- Covers the circuit board of a palm-sized quadcopter; its top is the face that buyers see.
- Datum: craft centre, floor at z = 0, nose toward -y; mm.
- Leave four rotor rings uncovered: centres (±23, ±23), outer radius 17.65.
- Rests at z = 23 on frame bridges near y = ±24 to ±28.
- Two frame pins hold it: 1.25 diameter, y = 0, z = 17.5, from x = ±17.2 to ±20.5. Two guides, one on each side of each pin, leave at least 4.05 between them along y. It goes on straight down and comes off by hand.
- Clear the screw heads (z = 21.5 at x = ±13.4, y = 0) and an antenna (z = 23.8, x = -1.6, y = -13 to 14).
- A spine up to 9.8 wide sits flat at z = 27.8 from y = -17 to the tail. Its 1.3 pegs, at y = -3 and 14, reach 2.3 below the seat and are headed there.
- Falls from 1.5 m indoors.
- 200,000 a year.

The top must look good and the sides must snap, so I choose injection-moulded ABS. It takes a gloss and has some spring. The shell is 1 mm thick.

In plan the edge follows the four rings and stays about 0.2 mm outside them at the closest, so no rotor opening is covered. This leaves a slim nose and tail, with two wings that reach the pins.

Under each wing hangs a forked tab. Its 1.35 mm eye sits over a 0.6 mm throat, so each prong spreads (1.25 - 0.6)/2 = 0.33 mm on the way down. The slit runs up to z = 22.8, which makes the prongs over 5 mm long and keeps their strain near 2%. That is close to the limit for ABS, so repeated removal needs a test. Half collars thicken the tab round the pin.

The flat top has two 1.45 mm holes for the spine's pegs. The wing grooves are blind styling, at most 0.32 mm deep.

The part in CadQuery (millimetres):

```python
"""Canopy."""

import math
import cadquery as cq

RING_TOP = 23
LEAD_IN = 0.3
PIN_Z = 17.5
SHELL = 1
SEAT_Z = 27.8
WING_X, WING_Y, NOSE_Y, TAIL_Y = 18.2, 2.75, -31.5, 28.6
FRONT_EDGE = [(3.3, -30.5), (4.1, -26.6), (5, -22.1), (5.9, -17.6), (7.1, -14.4), (9, -11.4), (12.2, -8.25), (WING_X, -WING_Y)]
REAR_EDGE = [(WING_X, WING_Y), (13.4, 7.15), (10.25, 10.2), (7.8, 13.3), (6.25, 16.4), (5.45, 19.5), (4.9, 23.4), (4.15, TAIL_Y)]
SKIRT_DRAFT, NOSE_ROUND = 2.5, 0.4
WING_BALL, WING_CROWN = 90, 25.9
HULL = {22.5: [(0, -34.5), (4.8, -31), (6.4, -24), (8, -16), (10, -8), (11, 0), (11, 15), (9, 32)],
        25: [(0, -29.3), (2.9, -27.3), (4.5, -22.3), (6, -15.8), (8.1, -8), (9.2, 0), (8.8, 15), (7, 32)],
        26.6: [(0, -21.5), (1.5, -20.3), (2.6, -17.3), (3.7, -13), (4.9, -7), (5.8, 0), (5.7, 15), (4, 32)]}
COCKPIT = {24.6: [(0, -27.5), (2.3, -25.8), (4.2, -21), (6, -14), (7.3, -6), (8.05, 3), (8.1, 15), (7.3, 33)],
           SEAT_Z: [(0, -19.6), (1.4, -18.5), (2.35, -15.5), (3.3, -11), (4.4, -5), (5.25, 3), (5.3, 15), (4.2, 33)]}
VENT_FIELD, VENT_FIELD_DEEP = [(9.7, 2.9), (13.3, -0.4), (13.3, -3.9), (12, -6.4), (9.7, -8.3)], 0.12
VENT_FIRST, VENT_PITCH, VENT_SLANT, VENT_R, VENT_DEEP = (10.4, 1.1), 1.65, -42, 0.45, 0.32
VENT_LENGTHS = (2.9, 3, 2.9, 2.3, 1.2)
SCOOP_AT, SCOOP_SLANT, SCOOP_R, SCOOP_L, SCOOP_DEEP = (14.8, -3.5), -84, 1.2, 16, 0.3
PROW_W, PROW_OUT = 2.4, 0.3                  # the crease down the cockpit's nose
TAB_W, TAB_T, TAB_R, COLLAR_D, COLLAR_X, PIN_HOLE = 4, 1.15, 1.6, 2.7, 19, 1.35
FORK_SLIT, FORK_TOP, FORK_THROAT, FORK_MOUTH, FORK_LOW = 1.2, 22.8, 0.6, 1.8, 15.6
STAKE_Y = (-3, 14)
STAKE_HOLE = 1.45


def polar(radius, angle):
    return radius * math.cos(math.radians(angle)), radius * math.sin(math.radians(angle))


def both_sides(half):
    """A half outline (x > 0) completed by its mirror image."""
    return [*half, *((-x, y) for x, y in reversed(half) if x)]


def turned(points):
    """A solid of revolution about z through (radius, height) points."""
    return cq.Workplane("XZ").polyline(points).close().revolve(360, (0, 0), (0, 1))


def moved_in(points, inset):
    """A line of points that runs anticlockwise, moved inward."""
    ends = [points[0], *points, points[-1]]
    ways = [(cq.Vector(b) - cq.Vector(a)).normalized() for a, b in zip(ends, ends[2:])]
    return [cq.Vector(p) + cq.Vector(-way.y, way.x) * inset for p, way in zip(points, ways)]


def contour(half, z, inset):
    """A U round the nose, closed behind the tail."""
    points = [p + cq.Vector(0, 0, z) for p in moved_in([*((-x, y) for x, y in half[:0:-1]), *half], inset)]
    steps = [math.dist(a, b) ** 0.8 for a, b in zip(HULL[25], HULL[25][1:])]
    run = [sum(steps[:k]) for k in range(len(half))]
    return cq.Wire.assembleEdges([
        cq.Edge.makeSpline(points, parameters=[*(-s for s in run[:0:-1]), *run]),
        cq.Edge.makeLine(points[-1], points[0]),
    ])


def prow(half, z):
    """The triangle that makes the crease at that height."""
    nose = half[0][1]
    points = both_sides([(0, nose - PROW_OUT), (PROW_W / 2, nose + PROW_W / 2)])
    return cq.Wire.makePolygon([cq.Vector(x, y, z) for x, y in points], close=True)


def canopy_plan(z, inset):
    """The canopy's outline at that height."""
    front, rear = moved_in(FRONT_EDGE, inset), moved_in(REAR_EDGE, inset)
    front[0] = cq.Vector(FRONT_EDGE[0][0] - inset * 0.85, FRONT_EDGE[0][1] + inset * 0.75)
    front[-1], rear[0] = (cq.Vector(WING_X - inset, side * (WING_Y - inset * 0.43)) for side in (-1, 1))
    rear[-1] = cq.Vector(REAR_EDGE[-1][0] - inset * 0.87, TAIL_Y - inset)
    front, rear = ([p + cq.Vector(0, 0, z) for p in line] for line in (front, rear))
    flip = lambda line: [cq.Vector(-p.x, p.y, z) for p in reversed(line)]
    lines = [front, rear, flip(rear), flip(front)]
    edges = [
        cq.Edge.makeThreePointArc(lines[-1][-1], cq.Vector(0, NOSE_Y + inset, z), front[0]),
        cq.Edge.makeSpline(front, parameters=list(range(len(front)))),
    ]
    for before, line in zip(lines, lines[1:]):
        edges += [cq.Edge.makeLine(before[-1], line[0]), cq.Edge.makeSpline(line, parameters=list(range(len(line))))]
    return cq.Wire.assembleEdges(edges)


def wing_dome(sunk):
    """The ball of which the wings are a part, sunk by so much."""
    radius, centre = WING_BALL - sunk, WING_CROWN - WING_BALL
    low = RING_TOP - 1.5
    rim = math.sqrt(radius ** 2 - (low - centre) ** 2)
    half_way = math.asin(rim / radius) / 2
    return (
        cq.Workplane("YZ")
        .moveTo(0, centre + radius)
        .threePointArc((radius * math.sin(half_way), centre + radius * math.cos(half_way)), (rim, low))
        .lineTo(0, low)
        .close()
        .revolve(360, (0, 0), (0, 1))
    )


def on_wing(point, slant, radius, deep):
    """For a round cutter that sinks so deep into the wing there: its z runs along the wing at that slant."""
    up = cq.Vector(point[0], point[1], math.sqrt(WING_BALL ** 2 - math.hypot(point[0], point[1]) ** 2)).normalized()
    centre = cq.Vector(0, 0, WING_CROWN - WING_BALL) + up * (WING_BALL + radius - deep)
    return cq.Plane(origin=centre, xDir=up, normal=cq.Vector(*polar(1, slant + 90)).cross(up))


def wing_relief():
    """The vent field, its five grooves and the scoop, on both wings."""
    relief = (
        cq.Workplane("XY", origin=(0, 0, RING_TOP))
        .polyline(VENT_FIELD)
        .close()
        .extrude(SEAT_Z - RING_TOP)
        .edges("|Z")
        .fillet(0.4)
        .cut(wing_dome(VENT_FIELD_DEEP))
    )
    for k, length in enumerate(VENT_LENGTHS):
        x, y = polar(length / 2, VENT_SLANT)
        groove = turned([(0, -length / 2 - VENT_R), (VENT_R, -length / 2), (VENT_R, length / 2), (0, length / 2 + VENT_R)])
        place = on_wing((VENT_FIRST[0] + x, VENT_FIRST[1] + y - k * VENT_PITCH), VENT_SLANT, VENT_R, VENT_DEEP)
        relief = relief.union(cq.Workplane(obj=groove.val().moved(cq.Location(place))))
    scoop = cq.Workplane(on_wing(SCOOP_AT, SCOOP_SLANT, SCOOP_R, SCOOP_DEEP)).cylinder(SCOOP_L, SCOOP_R)
    return relief.union(scoop).mirror("YZ", union=True)


def canopy_body(wall):
    """Wings, hull and cockpit inside the outline: the outside at wall 0, else the room under it."""
    inset, drop = 0.72 * wall, 0.9 * wall
    taper = math.tan(math.radians(SKIRT_DRAFT))
    low, high = RING_TOP - bool(wall), SEAT_Z + 1
    body = wing_dome(wall)
    if not wall:
        body = body.cut(wing_relief())
    body = body.union(cq.Solid.makeLoft([contour(half, z - drop, inset) for z, half in HULL.items()]))
    body = body.union(cq.Solid.makeLoft([contour(half, z - wall, inset) for z, half in COCKPIT.items()], True))
    if not wall:
        body = body.union(cq.Solid.makeLoft([prow(half, z) for z, half in COCKPIT.items()], True))
    body = body.intersect(cq.Solid.makeLoft([canopy_plan(z, wall + (z - RING_TOP) * taper) for z in (low, high)], True))
    if not wall:
        skirt = body.faces().filter(lambda f: f.BoundingBox().zmin < RING_TOP + 0.01 < f.BoundingBox().zmax)
        brow = skirt.edges().filter(lambda e: e.BoundingBox().zmin > RING_TOP + 0.01 and e.Center().y < FRONT_EDGE[4][1])
        body = brow.fillet(NOSE_ROUND)
    return body


def fork_gap():
    """What lies between a tab's prongs: the slit, the eye for the pin, the throat under it and the mouth that leads the pin in."""
    throat = PIN_Z - math.sqrt(PIN_HOLE ** 2 - FORK_THROAT ** 2) / 2
    slit, eye_top = FORK_SLIT / 2, PIN_Z + math.sqrt(PIN_HOLE ** 2 - FORK_SLIT ** 2) / 2
    return (
        cq.Workplane("YZ", origin=(WING_X - SHELL - LEAD_IN, 0, 0))
        .moveTo(0, FORK_LOW)
        .lineTo(FORK_MOUTH / 2, FORK_LOW)
        .lineTo(FORK_THROAT / 2, throat - 0.15)
        .lineTo(FORK_THROAT / 2, throat)
        .threePointArc((PIN_HOLE / 2, PIN_Z), (slit, eye_top))
        .lineTo(slit, FORK_TOP - slit)
        .tangentArcPoint((0, FORK_TOP), relative=False)
        .mirrorY()
        .extrude(COLLAR_X - WING_X + SHELL + LEAD_IN)
    )


def canopy_tabs():
    """A forked tab under each wing, with a half collar on each side of its pin."""
    inner = WING_X - SHELL
    tab = (
        cq.Workplane("YZ", origin=(inner, 0, 0))
        .polyline(both_sides([(TAB_R - 0.25, FORK_LOW), (TAB_R, PIN_Z - 0.5), (TAB_W / 2, RING_TOP)]))
        .close()
        .extrude(TAB_T)
    )
    lead_in = (
        cq.Workplane("XZ")
        .polyline([(inner, RING_TOP), (inner + 0.06, FORK_LOW + 0.8), (inner + 0.5, FORK_LOW), (inner, FORK_LOW)])
        .close()
        .extrude(TAB_W, both=True)
    )
    collar = cq.Workplane("YZ", origin=(WING_X, 0, PIN_Z)).circle(COLLAR_D / 2).extrude(COLLAR_X - WING_X)
    return tab.cut(lead_in).union(collar).cut(fork_gap()).mirror("YZ", union=True)


def stake_holes():
    return (
        cq.Workplane("XY", origin=(0, 0, SEAT_Z - SHELL))
        .pushPoints([(0, y) for y in STAKE_Y])
        .circle(STAKE_HOLE / 2)
        .extrude(SHELL)
    )


def make_canopy():
    outside, room = canopy_body(0), canopy_body(SHELL)
    return outside.cut(room).union(canopy_tabs()).cut(stake_holes())


result = make_canopy()
```
